Please draw the removable skin of a gas flow controller: 4,000 a year, for an indoor cabinet at 15 to 50 °C. It closes the front and both sides of an arched frame and slides on from the front. A plug at the rear and controls on top stay free.

Millimetres, heights from the base's deck, lengths from its middle, rear positive:
- Frame: 27.0 wide over its screw lands, from −40.9 to 41.7, top at 101.
- Its M2 threads, countersunk to 3 at the mouth: front centre, height 88.2; each side, length/height 34.5/94.6 and 38.8/38.5.
- Its front foot, central, 8.2 wide and 3 high, carries a screw head 4.7 wide and 1.4 high.
- A label, 19 x 63, goes on the front.

Neighbouring units leave 29.5 of width, screw heads included. Bolt heads on the deck begin at ±42.5. A hand may push 100 N sideways at the top, where the frame's panel lies behind the skin.

Three plain walls that slide on from the front make a U, open at the rear, top and bottom. I laser cut it from 0.8 mm 5052 sheet and form it over a mandrel. This alloy takes the inside radius of 0.8 mm, one thickness.

Over the 27.0 mm lands the sheet makes 28.6 mm, and countersunk heads standing 0.2 mm proud bring it to 29.0. Sheet of 1.2 mm would reach 29.8 mm with the same heads, too wide for the gap. It can be this thin because the frame's panel backs it where a hand pushes.

Each screw hole is 3 mm, countersunk to 4 mm. That leaves 0.3 mm of straight edge instead of a knife edge, and the head's tip sinks into the frame's own countersink.

A keyhole in the front wall passes over the foot and its screw: a notch 9 mm wide with 0.4 mm round the foot, and a 6.4 mm circle for the head. The lower edge stays 0.4 mm above the deck, so it does not scrape when slid on. The length of 83.4 mm stops 0.8 mm short of the bolt heads at each end. On a unit that is bolted down, the front wall would strike those heads, which are 4 mm high, on a level slide. There the skin goes on and off lifted by 5 mm, which its open top and bottom allow.

The part in OpenSCAD (millimetres):

```openscad
// Cover.

$fn = 96;

BASE_W = 28.6;
CASE_L = 83.4;
CASE_H = 101;
SHEET = 0.8;
COVER_GAP = 0.4;
REAR = CASE_L / 2;
FOOT_W = 8.2;
FOOT_H = 3;
KEYHOLE_D = 6.4;
KEYHOLE_Z = 4.4;
SINK_D = 4;
COVER_HOLE_D = 3;
END_Z = 88.2;  // front screw
UPPER_SCREW = [34.5, 94.6];
LOWER_SCREW = [38.8, 38.5];
eps = 0.01;

module recess(d, depth) {
    translate([0, 0, -depth - eps])
        cylinder(d = d, h = depth + 2 * eps);
}

module countersink(d = SINK_D) {
    translate([0, 0, -d / 2])
        cylinder(r1 = 0, r2 = d / 2 + eps, h = d / 2 + eps);
}

// The places of the cover's screws: one in front, two on each side.
module cover_screws() {
    translate([0, -REAR, END_Z])
        rotate([90, 0, 0])
            children();
    for (side = [1, -1], screw = [UPPER_SCREW, LOWER_SCREW])
        translate([side * BASE_W / 2, screw[0], screw[1]])
            rotate([0, side * 90, 0])
                children();
}

// The cover's notch, which passes over the front foot and its screw.
module keyhole() {
    width = FOOT_W + 2 * COVER_GAP;
    translate([-width / 2, 0])
        square([width, FOOT_H + COVER_GAP]);
    translate([0, KEYHOLE_Z])
        circle(d = KEYHOLE_D);
}

// A rectangle from front to rear, with its front corners rounded.
module rounded_front(width, front, rear, r) {
    hull() {
        for (side = [1, -1])
            translate([side * (width / 2 - r), front + r])
                circle(r);
        translate([-width / 2, front + r])
            square([width, rear - front - r]);
    }
}

module plan() {
    difference() {
        rounded_front(BASE_W, -REAR, REAR, 2 * SHEET);
        rounded_front(BASE_W - 2 * SHEET, -REAR + SHEET, REAR + SHEET, SHEET);
    }
}

module cover() {
    difference() {
        translate([0, 0, COVER_GAP])
            linear_extrude(CASE_H - COVER_GAP)
                plan();
        translate([0, -REAR + SHEET + eps, 0])
            rotate([90, 0, 0])
                linear_extrude(SHEET + 2 * eps)
                    keyhole();
        cover_screws() {
            recess(COVER_HOLE_D, SHEET);
            countersink();
        }
    }
}

cover();
```
